The block carries two gears of a telescope's winch, and a brake. Measure along the arm (x) and up (z) from the winch shaft, and outward from the mounting face. That face is solid from x = -12 to 23, then a 2.6 mm shell; round the shaft it has a recess 12 mm wide and 2 mm deep. The 5.4 mm shaft carries a 10 mm hexagon hub from 6.3 mm out, whose M3 set screw, 8.9 mm out, is reached from below. Gears turn 12.6 mm out on 3 mm pins with M3 ends, at (18, 0) and (39.75, -10.14), loaded with up to 90 N. Behind the second gear go a hexagon washer, 11 x 1.9 mm, that must not turn, and a 9.8 mm spring 1.9 mm high. A 6 x 3 mm magnet faces down at x = 19.25, 7 mm out, z = -15.3; its sensor passes at z = -22. Five a year, indoors.

Gears mesh properly only if their pins stand at the right distance, and a print alone doesn't assure that. The block is printed in PLA on its front face, and both pin seats are then reamed to 3.03 mm in a jig. M3 inserts, set from the back, hold the pins' threads.

The block is 12 mm thick, which leaves 0.6 mm to the gears. An 11.8 mm pilot centres it in the recess round the shaft. Both screws stand close to the shaft, at x = 9 and 11.5, because the wall behind is solid only there.

The washer sits in a hexagon pocket 11.6 mm across flats, with a 10.2 mm bore for the spring behind it. That pocket would break through the block's lower edge: 10.1 + 5.8 = 15.9 mm, against 15.3. A 16 mm boss closes it, and ends 3.9 mm above the sensor.

A 3.4 mm hole from below admits the key for the hub's set screw.

CAD program (CadQuery, mm):

```python
"""Winch gear block. The winch shaft is at x = 16, z = 0; the mounting face is at y = -21, and outward is -y."""

import math
import cadquery as cq

PLAY = 0.3
LINK_HALF = 21
ROOT_HALF = 15.3
CLEAR = 3.3
HEAD_BORE = 6
WORM_X = 16
MODULE = 1
INPUT_PINION = (12, 0.25, 20)
MIDDLE_WHEEL, MIDDLE_PINION = (36, -0.25, 20), (9, 0.3, 25)
BEND_GEAR = (27, -0.3, 25)
GEAR_GAP = 0.6
GEAR_POCKET = 4.7
DRIVE_AF = 10
GEAR_HUB_L = 11
GEAR_HUB_SCREW = 2.6
INPUT_DROP = 25  # degrees by which the input gear hangs below the middle gear
BLOCK_X, BLOCK_T, BLOCK_SEAT = (6, 68.5), 12, 6
WINCH_BLOCK_SCREWS = [(25, 10.7), (27.5, -10.7)]
PIN_SLIP = 0.03
INSERT_D = 4
INSERT_L = 5.7
GEAR_PIN = (3, 23, 6)
PIN_SEAT = GEAR_PIN[0] + PIN_SLIP
DRAG_SPRING, DRAG_BORE, DRAG_BOSS_D = (7.2, 9.8, 1.9), 10.2, 16  # wave spring in the winch's gear block, as fitted
DRAG_AF, DRAG_T, DRAG_POCKET = 11, 1.9, 1.8  # it presses a washer, which its hexagon keeps from turning, on the back of the input gear
MAGNET_D, MAGNET_H, MAGNET_BEHIND = 6, 3, 20.5  # in the block's underside, behind the input gear
BLOCK_FRONT = -LINK_HALF - BLOCK_T
GEAR_Y = BLOCK_FRONT - GEAR_GAP
GEAR_HUB_Y = GEAR_Y - GEAR_POCKET + GEAR_HUB_L
DRAG_FLOOR_Y = GEAR_Y + DRAG_T + DRAG_SPRING[2]


def apart(a, b):
    """Centre distance of two gears."""
    return MODULE * (a[0] + b[0]) / 2


def polar(r, degrees, centre=(0, 0)):
    return centre[0] + r * math.cos(math.radians(degrees)), centre[1] + r * math.sin(math.radians(degrees))


def train_axes(worm, gear):
    """(x, z) of the winch shaft, the middle gear and the input gear."""
    middle = (worm[0] + math.sqrt(apart(gear, MIDDLE_PINION) ** 2 - worm[1] ** 2), 0)
    return worm, middle, polar(apart(MIDDLE_WHEEL, INPUT_PINION), -INPUT_DROP, middle)


BEND_AXES = train_axes((WORM_X, 0), BEND_GEAR)
MAGNET_Y = BLOCK_FRONT + BLOCK_T / 2 - 1

shaft, middle, drag = BEND_AXES
front = cq.Workplane("XZ", origin=(0, BLOCK_FRONT, 0))
back = cq.Workplane("XZ", origin=(0, -LINK_HALF, 0))
underside = cq.Workplane("XY", origin=(0, 0, -ROOT_HALF))

# block with the input gear's boss and the pilot
part = (
    front.moveTo(sum(BLOCK_X) / 2, 0)
    .rect(BLOCK_X[1] - BLOCK_X[0], 2 * ROOT_HALF)
    .extrude(-BLOCK_T)
    .union(front.moveTo(*drag).circle(DRAG_BOSS_D / 2).extrude(-BLOCK_T))
    .union(back.moveTo(*shaft).circle(11.8 / 2).extrude(-1.8))  # pilot
)

# room for shaft and hub, screw holes and pin seats
part = (
    part.copyWorkplane(front)
    .pushPoints([shaft])
    .cboreHole(6.4, DRIVE_AF + 2.4, GEAR_HUB_Y + 0.5 - BLOCK_FRONT)
    .pushPoints(WINCH_BLOCK_SCREWS)
    .cboreHole(CLEAR, HEAD_BORE, BLOCK_T - BLOCK_SEAT)
    .pushPoints([middle, drag])
    .cskHole(PIN_SEAT, PIN_SEAT + 2 * 0.2, 90)
)
part = part.cut(back.pushPoints([middle, drag]).circle(INSERT_D / 2).extrude(INSERT_L))

# set screw access and magnet pocket
part = part.cut(
    underside.moveTo(WORM_X, GEAR_HUB_Y - GEAR_HUB_SCREW).circle(3.4 / 2).extrude(ROOT_HALF)  # for the hub's set screw
).cut(
    underside.moveTo(drag[0] - MAGNET_BEHIND, MAGNET_Y).circle((MAGNET_D + 0.2) / 2).extrude(MAGNET_H)
)

# drag washer and spring
part = part.cut(
    front.moveTo(*drag)
    .polygon(6, (DRAG_AF + 2 * PLAY) / math.cos(math.radians(30)))
    .extrude(-DRAG_POCKET)
).cut(
    front.moveTo(*drag).circle(DRAG_BORE / 2).extrude(BLOCK_FRONT - DRAG_FLOOR_Y)
)

result = part
```
